Under the fuel tank of a survey drone, the floor spans 213 mm between two frames and needs a support near the middle, carrying about 120 N when the full tank is pulled down at 3.8 g. Heights are from the ground: the floor is 156 mm wide and lies from 254 to 258, and the tank's trough rises from it, 228 mm wide with 42 mm bottom corners. The fuselage skin's inner face is 229 high at the keel and about 126 mm from the mid-plane at a height of 290; an 18 mm wide, 0.8 mm thick strip runs along the keel, where water must be able to pass. Everything is glued, petrol vapour and damp occur, and 12 are needed a year.

The support has to fill the space between skin, floor and trough, so it is a flat web set across the fuselage. I laser-cut it from 3 mm birch plywood and varnish it against fuel and damp.

Under the floor the web is about 24 mm deep near the keel, thins to about 8.5 mm at the floor's edges, and rests along the curved skin, so the 120 N passes almost straight down in compression. At each side it rises round the trough's 42 mm corners, where it narrows to about 7 mm, and ends at a height of 290, where the arm is about 13 mm wide. Those arms keep the trough from spreading.

All glued edges stand back 0.15 mm for the bond line. A notch 18.3 mm wide clears the keel strip, and an 8 mm round notch at the keel lets water run along the belly.

The part in CadQuery (millimetres):

```python
"""Rear tank cradle, drawn lying flat: x runs across from the mid-plane, y is the height from the ground.

In the fuselage's table and CRADLE_Y, y runs aft from the nose.
"""

import math
import cadquery as cq

GLUE = 0.15  # bond line
SEAM_DRAFT = 1.5  # of a half shell at its rim
PLY_RIB = 3
PLY_FRAME = 4
LAP_W, LAP_T = 18, 0.8  # strips that lap the seams of the half shells from inside
FUSELAGE = (
    (0, 0, 289, 289, 2.0, 289),
    (30, 38, 279, 326, 2.1, 290),
    (100, 75, 270, 380, 2.2, 291),
    (200, 109, 257, 434, 2.3, 293),
    (300, 130, 245, 469, 2.3, 297),
    (450, 146, 232, 501, 2.4, 305),
    (600, 152, 224, 520, 2.4, 320),
    (800, 154, 220, 535, 2.5, 345),
    (1000, 152, 222, 543, 2.5, 368),
    (1200, 147, 229, 547, 2.5, 386),
    (1400, 133, 256, 539, 2.5, 398),
    (1550, 113, 290, 521, 2.5, 404),
    (1650, 92, 313, 503, 2.6, 406),
    (1720, 76, 326, 486, 2.6, 406),
)
FUSELAGE_WALL = 1.4
CRADLE_Y = (890, 1180)
CRADLE_TOP = 290
LIMBER_D = 8
FLOOR_W = 156
FLOOR_Z = 258
DECK_Z = 456.5
DECK_T = 1.5
TANK_W = 220
TANK_R_LOW = 42
TANK_PLAY = 4
SIDES = (1, -1)


def smooth(knots, rows, s):
    """The row at s, on curves through the given rows that never overshoot them."""
    k = max(min(sum(knot <= s for knot in knots), len(rows) - 1) - 1, 0)
    h, out = knots[k + 1] - knots[k], []
    t = (s - knots[k]) / h
    for column in zip(*rows):
        rates = [(b - a) / (v - u) for a, b, u, v in zip(column, column[1:], knots, knots[1:])]
        slopes = [rates[0], *(2 * p * q / (p + q) if p * q > 0 else 0 for p, q in zip(rates, rates[1:])), rates[-1]]
        out.append((1 + 2 * t) * (1 - t) ** 2 * column[k] + t * (1 - t) ** 2 * h * slopes[k] + t * t * (3 - 2 * t) * column[k + 1] + t * t * (t - 1) * h * slopes[k + 1])
    return out


def row_at(rows, y, inset=0.0):
    """Half width, belly, crown, fullness and widest line at y, inset square to the skin."""
    nose = rows[0][0]
    outer = lambda at: smooth([math.sqrt(r[0] - nose) for r in rows], [r[1:] for r in rows], math.sqrt(max(at - nose, 0)))
    near = [(outer(y - inset * math.sin(a)), inset * math.cos(a)) for a in map(math.radians, range(-24, 85, 6) if inset else [0])]
    return min(r[0] - w for r, w in near), max(r[1] + w for r, w in near), min(r[2] - w for r, w in near), *outer(y)[3:]


def flank(row, lean=SEAM_DRAFT, count=18):
    """One side of a section, from crown to belly, in x and height."""
    half, belly, crown, power, mid = row
    fine = []
    for a in (math.pi * k / 240 for k in range(241)):
        r = (abs(math.sin(a)) ** power + abs(math.cos(a)) ** power) ** (-1 / power)
        x, high = half * r * math.sin(a), crown - mid if a < math.pi / 2 else mid - belly
        fine.append(cq.Vector(x, mid + r * math.cos(a) * (high - x * math.tan(math.radians(SEAM_DRAFT)))))
    run = [0]
    for a, b in zip(fine, fine[1:]):
        run.append(run[-1] + (b - a).Length)
    spots = [(sum(d <= s for d in run) - 1, s) for s in (run[-1] * k / count for k in range(1, count))]
    points = [cq.Vector(0, crown), *(fine[i] + (fine[i + 1] - fine[i]) * ((s - run[i]) / (run[i + 1] - run[i])) for i, s in spots), cq.Vector(0, belly)]
    ways = [cq.Vector(side, -math.tan(math.radians(lean))) * (run[-1] / count) for side in SIDES]
    return cq.Edge.makeSpline(points, ways, parameters=list(range(count + 1)), scale=False)


def section(rows, y, thickness, inset):
    """The outline that a frame of that thickness at y can have inside the skin."""
    front, back = row_at(rows, y, inset), row_at(rows, y + thickness, inset)
    side = flank((min(front[0], back[0]), max(front[1], back[1]), min(front[2], back[2]), *row_at(rows, y + thickness / 2)[3:]))
    return cq.Wire.assembleEdges([side, side.mirror("YZ")])


def lap_height(rows, wall, y):
    """Where the edges of the keel seam's strip meet the shell, over the belly."""
    half, belly, crown, power, mid = row_at(rows, y, wall + GLUE)
    high = mid - belly - LAP_W / 2 * math.tan(math.radians(SEAM_DRAFT))
    return mid - high * (1 - (LAP_W / 2 / half) ** power) ** (1 / power)


y = CRADLE_Y[1]

cradle = (
    cq.Workplane(obj=section(FUSELAGE, y, PLY_RIB, FUSELAGE_WALL + GLUE))
    .toPending()
    .extrude(PLY_RIB / 2, both=True)
)

# notch for the strip that crosses the frame at the keel
face = max(lap_height(FUSELAGE, FUSELAGE_WALL, at) for at in (y, y + PLY_RIB))
lap_notch = (
    cq.Workplane("XY")
    .center(0, face - (10 - LAP_T - GLUE))
    .rect(LAP_W + 2 * GLUE, 20)
    .extrude(PLY_RIB, both=True)
)

# a notch at the keel lets water run on to the drains
limber = (
    cq.Workplane("XY")
    .center(0, row_at(FUSELAGE, y)[1] + FUSELAGE_WALL + 2)
    .circle(LIMBER_D / 2)
    .extrude(PLY_RIB, both=True)
)

# the tank's bay, from the floor to the lid, with room for the liner in which the tank slides
bay_high = DECK_Z - DECK_T - FLOOR_Z
bay = (
    cq.Workplane("XY")
    .center(0, FLOOR_Z + bay_high / 2)
    .rect(TANK_W + 2 * TANK_PLAY + 2 * GLUE, bay_high + 2 * GLUE)
    .extrude(PLY_RIB, both=True)
    .edges("|Z and <Y")
    .fillet(TANK_R_LOW + GLUE)
)

# the floor
floor = (
    cq.Workplane("XY")
    .center(0, FLOOR_Z - PLY_FRAME - GLUE + 10)
    .rect(FLOOR_W + 2 * GLUE, 20)
    .extrude(PLY_RIB, both=True)
)

# all that lies above the cradle
above = (
    cq.Workplane("XY")
    .center(0, CRADLE_TOP + 300)
    .rect(600, 600)
    .extrude(PLY_RIB, both=True)
)

result = cradle.cut(above).cut(lap_notch).cut(limber).cut(bay).cut(floor)
```
